The legs of a castor fork are aluminium square tubes, 19.05 mm between their inner walls. Two M8 bolts and a 5 mm wheel skewer clamp across each tube, and their nuts would flatten it. Design the piece that stands between the walls round each of them, one shape for all three places.

An M8 bolt clamps with up to 12 kN, the skewer with 5 kN. At the skewer, the hub's hollow axle, 9 mm in diameter, also comes through the tube's wall and ends 0.8 mm inside. The piece goes in through the tube's open end and travels up to 345 mm along it. The outer leg comes off its bolts and skewer whenever a tyre is changed, and the pieces must stay at their holes meanwhile; they may be glued to the tube. It will see damp and soil. Twelve a year.

The largest thing that has to enter the bore is the 9 mm axle end, not the M8 bolt, so a 10.5 mm bore suits all three places.

The outside stays as 15.875 mm bar, which leaves 1.6 mm to each side wall for sliding it down the tube. Its ring of 111 mm² carries 12 kN at 108 MPa, well under the 275 MPa or so at which 6061-T6 yields. Using the tube's own kind of metal also avoids a galvanic pair between the two in wet soil.

Length matters most. At 18.8 mm the sleeve slips in with 0.25 mm to spare, and the walls close that gap as the nut is tightened, then stop. The bar is drilled and parted off, then faced to length so that both ends bear squarely.

Nothing in its shape keeps the sleeve at its hole, so epoxy bonds it to the tube before the leg goes over its bolts. It sits right when none of its rim shows in the hole.

The part in FreeCAD (millimetres):

```python
"""Crush sleeve. Stands inside a castor leg round each bolt and the skewer, so that their nuts don't flatten the tube."""

import FreeCAD as App
import Part
from FreeCAD import Vector

CLEAR = {3: 3.4, 4: 4.5, 5: 5.5, 6: 6.6, 8: 8.5, 10: 10.5}  # clearance holes by thread
CRUSH_SLEEVE = (15.875, CLEAR[10], 18.8)  # outside, bore, length


def rod(d, z0, z1):
    return Part.makeCylinder(d / 2, abs(z1 - z0), Vector(0, 0, min(z0, z1)))


sleeve = rod(CRUSH_SLEEVE[0], 0, CRUSH_SLEEVE[2])
sleeve = sleeve.cut(rod(CRUSH_SLEEVE[1], -1, CRUSH_SLEEVE[2] + 1))

result = sleeve
Part.show(result)
```
